This is the bed of a router's cross axis: it carries two guide shafts and a ball screw. Datum: left end, underside, middle line.

- Two end plates, 850 mm apart inside, each with M5 screws at 63 and 143 mm either side, 6 mm up.
- Guide shafts of 20 mm, 125 mm either side, axes 42 mm up, to be supported along their length. They have M5 threads underneath at 54.5, 301.5, 548.5 and 795.5 mm, whose positions scatter.
- Thrust block: foot 10 mm up, two M5 screws at 813.5 mm, 21.5 mm either side.
- The saddle below takes M5 screws at 265 and 585 mm, 90 and 110 mm either side.
- Carriage blocks run from 90 to 143 mm either side, 24 mm up, with an 18 mm gap under each shaft, which their open bushings narrow to 11 mm at the shaft. Outside 143 mm they overhang at 56 mm.
- Load: 750 N, centred up to 302 mm from mid-length.
- 300 a year.

The shafts need a support that is straight over 850 mm and slim enough to stand in a gap that narrows from 18 to 11 mm. An extrusion gives that in one piece, and 255 m a year pays for a die. I use 6063-T6.

The floor is 10 thick, as the thrust block asks. Each shaft lies on a rib 9 wide, machined to the shaft's radius. Its screws come from below, in counterbores, through 5.8 mm holes, so they can follow the scattered threads.

Walls 3 thick rise to 53, under the blocks' overhang and 1 mm outside their flanks. They keep out chips from beside the bed, though not those that come over them through the slot in which the overhang travels, and they stiffen the bed: 750 N acts 142 mm beyond the saddle's screws, 106 N m, which gives about 15 MPa at their tops.

Small beads on the floor thicken it around the inner end screws. Each end has four M5 threads, 13 deep, and eight plain holes meet the saddle.

CAD program (FreeCAD, mm):

```python
"""X bed. It runs along y, and its left end lies at y = 15: take 15 off y for distances from that end. x = 0 is the middle line, z = 0 the underside."""

import FreeCAD as App
import Part
from FreeCAD import Vector


def pair(a, *others):
    """Points at -a and +a, for each of the second coordinates."""
    return [(s * a, b) for b in others for s in (-1, 1)]


PITCH = {3: 0.5, 4: 0.7, 5: 0.8, 6: 1.0, 8: 1.25}
TAP_DRILL = {3: 2.5, 4: 3.3, 5: 4.2, 6: 5.0, 8: 6.8}
CLEAR = {3: 3.4, 4: 4.5, 5: 5.5, 6: 6.6}
SINK = {4: (8.2, 4.4), 5: (9.5, 5.5), 6: (11, 6.5)}
X_LENGTH = 880
STAGE_W = 298
END_T = 15
FLOOR_T, WALL_AT, WALL_T, WALL_H, LIP_H = 10, 144, 3, 53, 8
PORT_H, PORT_W = 12, 12                     # beads that take the end screws
END_BOLTS = pair(63, 6) + pair(143, 6)
ROD_D, ROD_X, ROD_Z = 20, 125, 42
RIB_W, RIB_TOP = 9, 32.8                    # carries the shaft along its length
ROD_BOLT_END, ROD_BOLT_COUNT = 70, 4
ROD_BOLT_HOLE = 5.8                         # ISO 273 coarse, so that the screws float to the shaft's tapped holes
BLOCK_Y = 100
BLOCK_BOLT_Y = 10
EAR_BOLT_X = 160
BLOCK_BOLT_ROWS = [s * BLOCK_Y + t * BLOCK_BOLT_Y for s in (-1, 1) for t in (-1, 1)]
EAR_BOLTS = pair(EAR_BOLT_X, *BLOCK_BOLT_ROWS)
THRUST_AT = 42
THRUST_T = 19
THRUST_BOLT_X = 21.5
TABLE_EAR_BOLTS = [(y, x) for x, y in EAR_BOLTS]
WAYS = {"+X": (1, 0, 0), "-X": (-1, 0, 0), "+Y": (0, 1, 0), "-Y": (0, -1, 0), "+Z": (0, 0, 1), "-Z": (0, 0, -1)}


def spots(way, level, points):
    """Places on the face that looks along way, at that level, each with the direction into the part; points give the other two coordinates in the order x, y, z."""
    k = "XYZ".index(way[1])
    return [(Vector(*p[:k], level, *p[k:]), -Vector(*WAYS[way])) for p in points]


def about(centre, points):
    return [(centre[0] + a, centre[1] + b) for a, b in points]


def drilled(shape, places, d, depth):
    return shape.cut([Part.makeCylinder(d / 2, depth, point, inward) for point, inward in places])


def tapped(shape, places, d, depth, through=False):
    shape = drilled(shape, places, d, depth)
    if not through:
        shape = drilled(shape, places, TAP_DRILL[d], depth + 3 * PITCH[d])
    return shape


def clear(shape, places, d, depth):
    return drilled(shape, places, CLEAR[d], depth)


def mirrored(half):
    """A whole outline from its right half."""
    return half + [(-a, b) for a, b in reversed(half)]


def extruded(section, start, end):
    """Runs a section drawn in x and z along y."""
    points = [Vector(x, start, z) for x, z in section]
    face = Part.Face(Part.makePolygon(points + points[:1]))
    return face.extrude(Vector(0, end - start, 0))


def rod_bolt_rows(length):
    pitch = round((length - 2 * ROD_BOLT_END) / (ROD_BOLT_COUNT - 1))
    return [length / 2 + (k - (ROD_BOLT_COUNT - 1) / 2) * pitch for k in range(ROD_BOLT_COUNT)]


def thrust_bolts(length):
    return pair(THRUST_BOLT_X, length - THRUST_AT - THRUST_T / 2)


def bed_section():
    wall_out, rib, port = WALL_AT + WALL_T, RIB_W / 2, END_BOLTS[1][0]
    return mirrored([(STAGE_W / 2, 0), (STAGE_W / 2, LIP_H), (wall_out, LIP_H + 2), (wall_out, WALL_H - 4), (wall_out + 1, WALL_H - 3),
                     (wall_out + 1, WALL_H), (WALL_AT, WALL_H), (WALL_AT, PORT_H), (ROD_X + rib, PORT_H), (ROD_X + rib, RIB_TOP),
                     (ROD_X - rib, RIB_TOP), (ROD_X - rib, FLOOR_T + 2), (ROD_X - rib - 2, FLOOR_T), (port + PORT_W / 2, FLOOR_T),
                     (port + PORT_W / 2 - 2, PORT_H), (port - PORT_W / 2 + 2, PORT_H), (port - PORT_W / 2, FLOOR_T)])


def stage_bed(length):
    bed = extruded(bed_section(), END_T, length - END_T)
    bed = drilled(bed, spots("+Y", length, pair(ROD_X, ROD_Z)), ROD_D, length)
    rod_bolts = spots("-Z", 0, pair(ROD_X, *rod_bolt_rows(length)))
    bed = drilled(bed, rod_bolts, ROD_BOLT_HOLE, RIB_TOP)
    bed = drilled(bed, rod_bolts, *SINK[5])
    bed = tapped(bed, spots("+Z", FLOOR_T, thrust_bolts(length)), 5, FLOOR_T, through=True)
    return tapped(bed, spots("-Y", END_T, END_BOLTS) + spots("+Y", length - END_T, END_BOLTS), 5, 13)


bed = stage_bed(X_LENGTH)
bed = clear(bed, spots("+Z", FLOOR_T, about((0, X_LENGTH / 2), TABLE_EAR_BOLTS)), 5, FLOOR_T)

result = bed.removeSplitter()
Part.show(result)
```
